The lid shuts the case of a slide-in quadcopter battery and must keep the battery from connecting when it is inserted upside down. Datum is the case's front end, at its rim. The case is 22.9 mm wide, and 25.8 mm at the tail; its end wall's inner face is 65.05 mm back. Windows in both sides, 3.2 mm wide, are centred 8.0 and 54.5 mm back, with their upper edges 7.2 mm down. A board stands 1.05 to 1.85 mm back, pushed rearward by 5.2 N of contact force; its lamp is 2.75 mm back and 3.4 mm left, seen from the front. The case's latch tongue lies 10 mm down, ends 63.8 mm back and needs 1.8 mm of lift. The body's tunnel ends 58.2 mm back; its floor is 1.1 mm thick, and the upturned lid slides 0.1 mm above it. Behind the tunnel, the body's back stands 7 mm above the rim. The right way up, the lid enters under the body's rear edge, 4 mm above the rim, and under two ribs 1.3 mm above it, which reach 7.6 mm to either side of the middle. Make 200,000 yearly.

Two lugs, 2.2 mm high, stand on top with their front faces 43 mm back. Upside down, they pass the full thickness of the tunnel's floor and butt on its end with the battery 58.2 − 43 = 15.2 mm short of home. The right way up, they pass outside the body's ribs and 4 − 1.1 − 2.2 = 0.7 mm under its rear edge.

The lid is a 1.1 mm plate, injection moulded in ABS so that its four hooks can flex. Their 0.5 mm barbs snap into the case's windows, and notches above them let the mould reach the barbs without slides. Short ribs behind the board's upper edge share the contacts' push.

One rib at the tail does two jobs. It stands 0.1 mm from the case's end wall and passes the push on to it. Its lower edge is 2.5 mm above the latch tongue, enough for the 1.8 mm lift but too little for a thumb to overbend it. The roots of rib and lugs are rounded by 0.5 mm.

A hollow hump carries on the line of the body's back, and a 1.6 mm hole shows the lamp.

CAD program (build123d, mm):

```python
"""Battery lid, the right way up. The case's front end is at y = -3 and its rim at z = 30.2; +y runs back, and +x is right as seen from the front."""

from math import radians, tan
from build123d import *

WALL = 1.1  # the lid's plate and hump
THIN = 0.95  # the case's walls
RIB = 1.2
DRAFT = 1.0
PIN_DRAFT = 0.7  # ribs and lugs
LEAD_IN, RAMP = 0.35, 30  # lead-in of the ribs behind the board; slope of the battery's other lead-ins
TAIL_Y = 55.2
TAIL_NOTCH = (11.2, 47.8, 35.2)  # a notch in the body's tail, by its inner front lower corner; the hump's width follows it
PACK_HALF, PACK_FRONT, PACK_END, PACK_Z = 11.45, -3.0, 63.0, (18.7, 31.3)
CAP_HALF, CAP_Z = (12.9, 10.5), 36.9
KEY_X, KEY_Y, KEY_H = 9.0, (40, 48), 2.2  # two square lugs on the lid stop an upturned pack at the tunnel's floor
BOARD_GRIP = 1.5
LID_STOP_GAP, LID_STOP_LEAD = 0.1, 0.5  # the lid's rear rib to the case's end wall, and its lead-in
LID_ROOT_R = 0.5  # at the roots of the lugs and of that rib
PACK_NOSE = 0.55  # lead-in all round its front
PACK_BOARD = (20.6, 10.3, 0.8)
CHARGE_LAMP = (-3.4, 1.6)
HOOK_Y, HOOK_W, HOOK_Z, HOOK_BARB, HOOK_NOSE = (5.0, 51.5), 2.8, 22.8, 0.5, 1.5  # the lid's four snap hooks
LATCH_T = 1.5
LATCH_STOP = 2.5


def slope(angle):
    return tan(radians(angle))


def both_sides(half):
    """An outline from its right half, which runs toward +y."""
    return [*half, *[(-x, y) for x, y in reversed(half)]]


def rectangle(x0, x1, y0, y1):
    return [(x0, y0), (x1, y0), (x1, y1), (x0, y1)]


def outline(points):
    """A closed wire. A point of four numbers is reached by an arc through the last two."""
    return Wire([Edge.make_three_point_arc(a[:2], b[2:], b[:2]) if len(b) == 4 else Edge.make_line(a[:2], b)
                 for a, b in zip(points, points[1:] + points[:1])])


def inset(wire, by):
    return wire.offset_2d(-by, kind=Kind.INTERSECTION) if by else wire


def prism(points, z0, z1, draft=0.0, less=0.0, on=Plane.XY):
    """The outline, less a margin, drawn from z0 to z1; it narrows on the way by the draft."""
    wire = points if isinstance(points, Wire) else outline(list(points))
    start = Pos(0, 0, z0) * inset(wire, less)
    if not draft:
        return on.location * Solid.extrude(Face(start), (0, 0, z1 - z0))
    return on.location * Solid.make_loft([start, Pos(0, 0, z1) * inset(wire, less + abs(z1 - z0) * slope(draft))], ruled=True)


def block(x0, x1, y0, y1, z0, z1, draft=0.0):
    return prism(rectangle(*sorted((x0, x1)), *sorted((y0, y1))), z0, z1, draft)


def peg(at, d, z0, z1, draft=0.0):
    """An upright round of diameter d at z0."""
    plane = Plane((*at, z0), z_dir=(0, 0, 1 if z1 > z0 else -1))
    return Solid.make_cone(d / 2, d / 2 - abs(z1 - z0) * slope(draft), abs(z1 - z0),
                           plane) if draft else Solid.make_cylinder(d / 2, abs(z1 - z0), plane)


def pair(*solids):
    """Each solid of the right side, and its mirror image."""
    return [copy for solid in solids for copy in (solid, solid.mirror(Plane.YZ))]


ALONG_Y = Plane((0, 0, 0), x_dir=(1, 0, 0), z_dir=(0, -1, 0))  # outlines in (x, z); its z runs toward the nose
ALONG_X = Plane.YZ  # outlines in (y, z)
PAD_Y = PACK_FRONT + THIN + 0.1  # the face of the battery's contact pads
LID_Z = PACK_Z[1] - WALL


def pack_plan():
    y = TAIL_Y + 0.05
    return both_sides([(PACK_HALF - PACK_NOSE, PACK_FRONT), (PACK_HALF, PACK_FRONT + PACK_NOSE / slope(RAMP)), (PACK_HALF, y),
                       (CAP_HALF[0], y), (CAP_HALF[0], y + 3.5), (CAP_HALF[1], PACK_END)])


def board_rib(x0, x1, z, way):
    """Stands behind the board's edge, upward (1) or downward (-1) from z; its tip has a lead-in."""
    y, tip = PAD_Y + PACK_BOARD[2], z + way * BOARD_GRIP
    rib = block(x0, x1, y + 0.05, y + 1, z - way * 0.3, tip, PIN_DRAFT)
    return rib.split(Plane((0, y + LEAD_IN, tip), z_dir=(0, -1, way)), Keep.BOTTOM)


def nose_ramp(z, way):
    """What the lead-in takes from the pack's front edge at z, upward (1) or downward (-1)."""
    run = PACK_NOSE / slope(RAMP)
    return prism([(PACK_FRONT - run, z + 2 * way * PACK_NOSE), (PACK_FRONT + 2 * run, z - way * PACK_NOSE), (PACK_FRONT - run, z - way * PACK_NOSE)],
                 -CAP_HALF[0], CAP_HALF[0], on=ALONG_X)


HOOK_X = PACK_HALF - THIN - 0.12


def hook(y):
    """A right hook of the lid; its barb catches in a window of the case."""
    low = HOOK_Z - HOOK_NOSE
    side = [(HOOK_X - 0.08, PACK_Z[1] - 0.2), (HOOK_X, HOOK_Z), (HOOK_X + HOOK_BARB, HOOK_Z), (HOOK_X + HOOK_BARB, HOOK_Z - 0.3),
            (HOOK_X - 0.15, low), (HOOK_X - 0.95, low), (HOOK_X - 1.2, PACK_Z[1] - 0.2)]
    return prism(side, -y - HOOK_W / 2, -y + HOOK_W / 2, on=ALONG_Y)


def hook_notch(y):
    """Lets the mould reach the barb from above."""
    return prism([(HOOK_X, HOOK_Z), (CAP_HALF[0], HOOK_Z), (CAP_HALF[0], PACK_Z[1] + 0.2), (HOOK_X - 0.09, PACK_Z[1] + 0.2)],
                 -y - HOOK_W / 2, -y + HOOK_W / 2, on=ALONG_Y)


def cap_hump(less=0.0):
    """Carries the back's line on over the battery's cap."""
    y = TAIL_Y + 0.1
    plan = prism(both_sides([(TAIL_NOTCH[0] + 0.8, y), (CAP_HALF[1] - 0.3, PACK_END - 0.2)]),
                 LID_Z + 0.3 - (1 if less else 0), CAP_Z + 1, 2 * DRAFT, less)
    return plan.split(Plane((0, y, CAP_Z - less * 1.2), z_dir=(0, 0.62, 1)), Keep.BOTTOM)


with BuildPart() as part:
    add([prism(pack_plan(), LID_Z, PACK_Z[1]), cap_hump()])
    add(cap_hump(WALL), mode=Mode.SUBTRACT)
    add([board_rib(*ends, LID_Z, -1) for ends in ((-8.5, CHARGE_LAMP[0] - 1.8), (CHARGE_LAMP[0] + 1.8, 3))])
    add(pair(block(KEY_X - RIB / 2, KEY_X + RIB / 2, *KEY_Y, PACK_Z[1], PACK_Z[1] + KEY_H, PIN_DRAFT)))
    fillet(part.edges(Select.LAST).group_by(Axis.Z)[0], LID_ROOT_R)
    add([nose_ramp(PACK_Z[1], -1), peg((CHARGE_LAMP[0], PAD_Y + PACK_BOARD[2] + 0.9), CHARGE_LAMP[1], LID_Z, PACK_Z[1])], mode=Mode.SUBTRACT)
    # hooks before and behind the cell locate it in the case and snap it shut
    add(pair(*map(hook, HOOK_Y)))
    add(pair(*map(hook_notch, HOOK_Y)), mode=Mode.SUBTRACT)
    # a rib keeps the thumb from overbending the latch, and takes the thrust on the lid to the case's end wall
    end, low = PACK_END - THIN - LID_STOP_GAP + (CAP_Z - LID_Z) * slope(PIN_DRAFT), PACK_Z[0] + LATCH_T + LATCH_STOP
    rib = block(-RIB / 2 - 0.1, RIB / 2 + 0.1, TAIL_Y + 0.4, end, CAP_Z, low, PIN_DRAFT)
    rib = rib.split(Plane((0, end - LID_STOP_LEAD, low), z_dir=(0, -1, slope(RAMP))), Keep.TOP)
    add(rib & (cap_hump(WALL / 2) + block(-RIB, RIB, TAIL_Y, PACK_END, PACK_Z[0], LID_Z + 0.3)))
    fillet(part.edges(Select.LAST).filter_by(lambda e: abs(e.center().X) < RIB and e.center().Z > PACK_Z[1]), LID_ROOT_R)

result = part.part
```
